An air cylinder's piston rod ends short of the block that anchors it. Bridge the gap with one piece.

1. Piston rod: 10 diameter, M6 socket 14 deep. Its end face is 118 above the floor of the anchor's slot.
2. Anchor: a T-slot open to one side, with a head space 10 wide and 4 high at the floor, then a neck 6 wide through 4 of lip. On two sides the anchor stands 6 higher than the lip, 6 from the rod's axis.
3. The slot must let the rod find its own line by 0.5 sideways, with little lost motion along it.
4. A moving slide passes 5.5 from the rod's axis.
5. Force: 141 N pull, 188 N push, reversing every few seconds. The piston rod stands out another 153 when extended.
6. It is tightened with a spanner while in place. Oil mist.
7. 600 pieces a year.

Free-cutting stainless 303 suits a bright rod turned at both ends, and needs no coating in oil mist. The 10 mm bar diameter matches the piston rod and clears the slide by 0.5 mm.

The foot is 9 mm across and 3.9 thick, on a 5 mm neck. In the 10 and 6 mm slot that gives 0.5 mm of side float, and 0.1 mm of play lengthwise. The body starts 0.5 mm above the lip, so it never rubs there. Body and foot make up the 118 mm: 109.5 + 8.5.

Stress is low: 141 N on the 16.6 mm² of the stud's 4.6 mm undercut is 8.5 MPa. In push the column is 118 + 153 = 271 mm long. Its foot can slide in the slot, so only the cylinder holds it in line; a 10 mm steel rod held at one end buckles above 3 kN, far more than the 188 N.

An M6 stud 12 long, undercut at its root, lets the shoulder seat on the piston rod. Two flats 8 mm apart take the spanner.

The model, in build123d:

```python
"""Rod extension, stud up. z = 0 is the underside of the 10 mm body, 8.5 above the slot's floor."""

import math
from build123d import *

LEAD = 0.3
Z_ANCHOR = 177.5
ROD_SEAT = 56.5
T_NECK, T_HEAD, ROD_FLOAT, ROD_PLAY = (6, 4), (10, 4), 0.5, 0.1  # T-slot in which the rod finds its own line
PLATE_T = 16
Z_PLATE = 346
CARRIAGE_L = 122
BRACKET_T = 13
Z_SEAT = Z_PLATE + PLATE_T
Z_BRACKET = Z_SEAT + CARRIAGE_L
Z_CYLINDER = Z_BRACKET + BRACKET_T
STROKE = 125
ROD_D = 10
ROD_OUT = 28
EXTENSION_L, EXTENSION_STUD, FLATS_AF, FLATS_Z = Z_CYLINDER - ROD_OUT - STROKE - Z_ANCHOR - ROD_SEAT - ROD_FLOAT, 12, 8, (7, 15)


def length(steps):
    return sum(s[-1] for s in steps)


def contour(steps, z):
    points = []
    for step in steps:
        points += [(step[0] / 2, z), (step[-2] / 2, z := z + step[-1])]
    return [p for k, p in enumerate(points) if k == 0 or math.dist(p, points[k - 1]) > 1e-6]


def section(outside, inside=(), z=0, edge=LEAD):
    """Half section of a turned piece, with its square outer corners chamfered."""
    outer = contour(outside, z)
    ring = outer + (contour(inside, z)[::-1] if inside else [(0, outer[-1][1]), (0, z)])
    ring = [Vector(*p) for k, p in enumerate(ring) if math.dist(p, ring[k - 1]) > 1e-6]
    points = []
    for before, here, after in zip(ring[-1:] + ring, ring, ring[1:] + ring[:1]):
        come, go = here - before, after - here
        cut = min(edge, 0.3 * come.length, 0.3 * go.length)
        square = here.X > 0 and cut > 0.14 and come.normalized().cross(go.normalized()).Z > 0.999
        points += [here - come.normalized() * cut, here + go.normalized() * cut] if square else [here]
    return Face(Wire.make_polygon([(p.X, 0, p.Y) for p in points]))


def turn(outside, inside=(), z=0, edge=LEAD):
    revolve(section(outside, inside, z, edge), Axis.Z)


def block(xs, ys, zs, mode=Mode.ADD):
    with Locations((min(xs), min(ys), min(zs))):
        Box(*(abs(b - a) for a, b in (xs, ys, zs)), align=Align.MIN, mode=mode)


def both(y):
    return -y, y


STUD = [(4.6, 2), (6, EXTENSION_STUD - 2)]
ROD_FOOT = [(T_HEAD[0] - 2 * ROD_FLOAT, T_HEAD[1] - ROD_PLAY), (T_NECK[0] - 2 * ROD_FLOAT, T_NECK[1] + ROD_PLAY + ROD_FLOAT)]

with BuildPart() as rod:
    turn([*ROD_FOOT, (ROD_D, EXTENSION_L), *STUD], z=-length(ROD_FOOT))
    for way in both(1):  # spanner flats
        block((way * FLATS_AF / 2, way * ROD_D), both(ROD_D), FLATS_Z, Mode.SUBTRACT)

result = rod.part
```
